On a belt-driven pump one shaft end is unused but still turns. People work beside it with hoses, so it must be fully covered.

- Mounting face: a flat bearing cover, 74 mm square with cut corners, with a round hub 45 mm across and 3 mm high in the middle
- Fixing: under two diagonally opposite M8 screws already in the cover, 38.2 mm from the shaft axis
- Shaft, measured out from the mounting face: 25 mm diameter up to 11.5 mm, then 20 mm with an open keyway up to 48.5 mm
- The shaft turns at 1,415 rpm and must never touch the guard
- Daily spray, and knocks from hoses and boots
- Must come off with a spanner, so the drive can change sides
- 6,000 a year

One deep-drawn piece of 0.8 mm DC01 steel covers the shaft without a seam. It is chrome plated against the spray.

The cup is a cone, 50 mm across at the base and 25 mm at the tip. The slope helps it leave the punch, and the wide base clears the 45 mm hub. It stands 55 mm high, which leaves 5.7 mm beyond the shaft end and about 3.2 mm round it there. Bends of 4 mm outside radius keep the sheet from tearing as it is drawn. The sloping wall is 0.8 mm thick, like the sheet. For that, the inside's corners lie 0.8 mm below the outside's but only 0.64 mm further in. With 0.8 mm both ways the slope would be 0.96 mm thick, which the sheet can't give.

A flat flange of 59 mm diameter carries two ears that reach the diagonal screws. Their 8.5 mm slots are open at the outer end. The ears are trimmed after drawing, when the sheet has stopped moving, so the slots land on the screws.

The model, in FreeCAD:

```python
"""Shaft protector."""

import math
import FreeCAD as App
import Part
from FreeCAD import Vector

COVER_SCREW = 27
CONE_T, CONE_LONG, CONE_BASE_D, CONE_TIP_D, CONE_BEND = 0.8, 55, 50, 25, 4
CONE_FLANGE_R, EAR_R, TOOL_R = 29.5, 8, 75


def arc(a, b, c):
    """The arc from a through b to c."""
    return Part.Arc(a, b, c).toShape()


def line(a, b):
    """The straight edge from a to b."""
    return Part.LineSegment(a, b).toShape()


def outline(corners):
    """A closed outline; a third number rounds that corner."""
    points = [Vector(c[0], 0, c[1]) for c in corners]
    bends = []
    for i, corner in enumerate(corners):
        p = points[i]
        if len(corner) < 3:
            bends.append((p, p, p))
            continue
        r = corner[2]
        u = (points[i - 1] - p).normalize()
        v = (points[(i + 1) % len(points)] - p).normalize()
        half = u.getAngle(v) / 2
        reach = r / math.tan(half)
        middle = (u + v).normalize() * (r / math.sin(half) - r)
        bends.append((p + u * reach, p + middle, p + v * reach))

    edges = []
    for i, (start, middle, end) in enumerate(bends):
        edges.append(line(bends[i - 1][2], start))
        if len(corners[i]) == 3:
            edges.append(arc(start, middle, end))
    return Part.Face(Part.Wire(edges))


def turned(*corners):
    """A round solid about z from the (radius, z) corners of its section."""
    return outline(corners).revolve(Vector(0, 0, 0), Vector(0, 0, 1), 360)


def cone_side(skin):
    """(radius, z) along the protector's inside (skin 0) or outside (skin CONE_T), from the tip to the flange."""
    lean = math.atan((CONE_BASE_D - CONE_TIP_D) / 2 / (CONE_LONG - CONE_T))
    out = (skin - CONE_T) * math.tan(math.pi / 4 - lean / 2)  # keeps the slope as thick as the sheet
    return [(0, CONE_LONG - CONE_T + skin), (CONE_TIP_D / 2 + out, CONE_LONG - CONE_T + skin, CONE_BEND - CONE_T + skin),
            (CONE_BASE_D / 2 + out, skin, CONE_BEND - skin), (TOOL_R, skin)]


ear = COVER_SCREW * math.sqrt(2)
turn = math.acos((CONE_FLANGE_R - EAR_R) / ear)
hub_x, hub_y = CONE_FLANGE_R * math.cos(turn), CONE_FLANGE_R * math.sin(turn)
tip_x, tip_y = ear + EAR_R * math.cos(turn), EAR_R * math.sin(turn)

flange = Part.Face(Part.Wire([
    arc(Vector(hub_x, hub_y), Vector(0, CONE_FLANGE_R), Vector(-hub_x, hub_y)),
    line(Vector(-hub_x, hub_y), Vector(-tip_x, tip_y)),
    arc(Vector(-tip_x, tip_y), Vector(-ear - EAR_R, 0), Vector(-tip_x, -tip_y)),
    line(Vector(-tip_x, -tip_y), Vector(-hub_x, -hub_y)),
    arc(Vector(-hub_x, -hub_y), Vector(0, -CONE_FLANGE_R), Vector(hub_x, -hub_y)),
    line(Vector(hub_x, -hub_y), Vector(tip_x, -tip_y)),
    arc(Vector(tip_x, -tip_y), Vector(ear + EAR_R, 0), Vector(tip_x, tip_y)),
    line(Vector(tip_x, tip_y), Vector(hub_x, hub_y)),
])).extrude(Vector(0, 0, CONE_LONG))

# each slot runs out through the end of its ear
slot_r = 8.5 / 2
slot = Part.Face(Part.Wire([
    arc(Vector(ear, slot_r), Vector(ear - slot_r, 0), Vector(ear, -slot_r)),
    line(Vector(ear, -slot_r), Vector(ear + 20, -slot_r)),
    line(Vector(ear + 20, -slot_r), Vector(ear + 20, slot_r)),
    line(Vector(ear + 20, slot_r), Vector(ear, slot_r)),
])).extrude(Vector(0, 0, CONE_LONG))
flange = flange.cut(slot).cut(slot.mirror(Vector(0, 0, 0), Vector(1, 0, 0)))

protector = turned(*cone_side(CONE_T), *reversed(cone_side(0))).common(flange)

result = protector
Part.show(result)
```
